In the elbow of a monitor arm, a gas spring's lower end has to move up and down to suit the screen's weight. This piece carries it. Measured from the spring's pin: the pin is 6 mm, pressed into this piece, and the spring's eye on it is 5 mm thick and 13 mm across. A vertical M8 adjusting screw runs 13 mm behind. The piece slides in an aluminium slot 15 mm wide whose back wall is 19.4 mm behind. It travels 17 mm and stops on the slot's ends, 6.5 mm above the pin at the top and 13 mm below it at the bottom. The spring pushes back with up to 1.24 kN, along a line that swings from 44° above horizontal to 34° below as the arm moves. The screw should be bent as little as possible. Volume is 50,000 a year.

The push should go into the slot's back wall, and the screw should only hold the height. So the piece is a fork in front, a thread in the middle and a tall flat heel behind that slides on the wall.

With the arm raised, the line of push crosses the screw's axis 13 mm × tan 44° = 12.6 mm below the pin, so the heel runs down 13 mm. With the arm low it crosses about 8.8 mm above, while the slot's end allows 6.5 mm; the screw takes that small remainder.

The fork has a 5.4 mm gap and cheeks of about 4.7 mm. The thread runs the full 19.5 mm height.

Small, highly loaded and full of shape, it suits metal injection moulding in 42CrMo4, with a slide for the heel's flat back. Only the thread and the pin's hole are cut afterwards. It is 14.8 mm wide, 0.1 mm clear on each side.

The part in CadQuery (millimetres):

```python
"""Clevis nut. The travelling nut that anchors the gas spring; its heel slides on the back of the elbow's slot."""

import cadquery as cq

DRAFT = 1
DOWEL_FIT = 0.02
PIVOT_X = 38
STRUT_PIN_D = 6
STRUT_EYE_R = 6.5
STRUT_EYE_T = 5
ANCHOR_X = 2
HEEL_UP, HEEL_DOWN = 6.5, 13
SCREW_X = 27
SLOT_X = 20.6
SLOT_HALF = 7.5
TENSION_D = 8

STRUT_PIN_SEAT = STRUT_PIN_D - DOWEL_FIT
CLEVIS_SCREW, CLEVIS_BACK, CLEVIS_HALF = SCREW_X - PIVOT_X - ANCHOR_X, SLOT_X - PIVOT_X - ANCHOR_X + 0.03, SLOT_HALF - 0.1

fork, root, eye = STRUT_EYE_T / 2 + 0.2, -STRUT_EYE_R - 0.3, STRUT_EYE_R - 1
root_r = 0.5

# Side outline (x, z)
side = (
    cq.Workplane("XZ")
    .polyline([
        (CLEVIS_BACK, HEEL_UP), (root - 1, HEEL_UP), (root + 1, eye), (eye, eye), (eye, -eye),
        (root - 0.6, -eye), (root - 0.8, -HEEL_DOWN), (CLEVIS_BACK, -HEEL_DOWN),
    ])
    .close()
    .extrude(2 * SLOT_HALF, both=True)
    .edges("|Y and >X").fillet(eye - 0.2)
    .edges(cq.selectors.NearestToPointSelector((root - 0.6, 0, -eye))).fillet(2)
)

screw_hole = (
    cq.Workplane("XY")
    .center(CLEVIS_SCREW, 0)
    .circle(TENSION_D / 2)
    .extrude(HEEL_UP + HEEL_DOWN, both=True)
)
pin_hole = cq.Workplane("XZ").circle(STRUT_PIN_SEAT / 2).extrude(SLOT_HALF + 1, both=True)

# Forked plan outline, drafted up and down from the middle
nut = (
    cq.Workplane("XY")
    .moveTo(CLEVIS_BACK - 1, CLEVIS_HALF)
    .lineTo(2 * eye, CLEVIS_HALF)
    .lineTo(2 * eye, fork)
    .lineTo(root + root_r, fork)
    .tangentArcPoint((root, fork - root_r), relative=False)
    .lineTo(root, root_r - fork)
    .tangentArcPoint((root + root_r, -fork), relative=False)
    .lineTo(2 * eye, -fork)
    .lineTo(2 * eye, -CLEVIS_HALF)
    .lineTo(CLEVIS_BACK - 1, -CLEVIS_HALF)
    .close()
    .extrude(HEEL_DOWN + 1, taper=DRAFT)
    .mirror("XY", union=True)
    .intersect(side)
    .cut(screw_hole)
    .cut(pin_hole)
)

result = nut
```
